- Carries reagent from a dosing pump's valve block, through the plastic shell round it, to the delivery tube.
- Datum: front face of the shell's threaded boss, outward positive.
- Block (PTFE, which creeps): 7 mm bore from -13.5 mm to its floor at -18 mm, where a 2 mm port opens. No clamping force may reach it.
- Boss: hole 7.7 mm at the face, about 7.5 mm at the block; face 10.8 mm across.
- Delivery tube: 2.5 mm outside, 1.7 mm bore. A ferrule with a 60° cone, 3.8 mm across at its tip, grips it.
- A nut, M12 x 1 (10.9 mm clear inside), presses the ferrule inward. It is tightened to 0.3 N·m.
- O-rings 5.5 x 1 are in stock.
- 1 bar; water, ethanol, dilute acids and alkalis, solvents; 10 to 30 °C.
- 1,500 a year.

The nut's force has to end on the boss while the liquid goes on into the block. A flanged liner separates the two. The flange, 10.4 mm across and 1.5 mm thick, passes inside the nut's thread and rests on the boss. The 6.9 mm stem stops 0.4 mm short of the bore's floor, so it never pushes on the PTFE.

At 0.3 N·m the nut presses with about 300 / (0.2 x 12) = 125 N. On the 38 mm² where flange and boss meet, that is 3.3 MPa. PCTFE carries it with less creep than PTFE would and resists the reagents. It is round throughout, so it is simply turned.

An O-ring near the inner end seals in the block's bore. Its groove leaves 0.8 mm for the 1 mm cord, a squeeze of 20%.

At the front a 60° cone, 5.4 mm at its mouth, takes the ferrule. Behind it a 2.6 mm pocket guides the tube to a shoulder 7 mm deep. From there a 2 mm bore continues the port.

The part in CadQuery (millimetres):

```python
"""Outlet nipple. z runs outward from the valve block's axis; the brief's datum, the boss's front face, lies at z = 28.5."""

import cadquery as cq

GLAND_W = 1.4
GLAND_DEPTH = 0.8
PORT_D = 2
NIPPLE_BORE = 7
NIPPLE_FLOOR = 10.5
BOSS_FRONT = 28.5
NIPPLE_RING_Z, NIPPLE_END, HOSE_STOP, CONE_MOUTH = 12.8, 30, 23, 5.4
NIPPLE_R = NIPPLE_BORE / 2 - 0.05
NIPPLE = [(NIPPLE_R - 0.3, NIPPLE_FLOOR + 0.4), (NIPPLE_R, NIPPLE_FLOOR + 0.7), (NIPPLE_R, BOSS_FRONT), (5.2, BOSS_FRONT), (5.2, NIPPLE_END)]  # the nut clamps its flange on the shell's threaded boss
HOSE_D = 2.5


def spun(outline, bore=0.0):
    """An outline of (r, z) turned about z, round a plain bore."""
    return (
        cq.Workplane("XZ")
        .polyline([(bore / 2, outline[0][1]), *outline, (bore / 2, outline[-1][1])])
        .close()
        .revolve(360, (0, 0, 0), (0, 1, 0))
    )


def groove(middle, width, root):
    return (
        cq.Workplane("XY", origin=(0, 0, middle - width / 2))
        .circle(root / 2 + 4)
        .circle(root / 2)
        .extrude(width)
    )


nipple = (
    spun(NIPPLE, PORT_D)
    .faces(">Z")
    .workplane(origin=(0, 0, NIPPLE_END))
    .cskHole(HOSE_D + 0.1, CONE_MOUTH, 60, depth=NIPPLE_END - HOSE_STOP)
    .cut(groove(NIPPLE_RING_Z, GLAND_W, NIPPLE_BORE - 2 * GLAND_DEPTH))
)

result = nipple
```
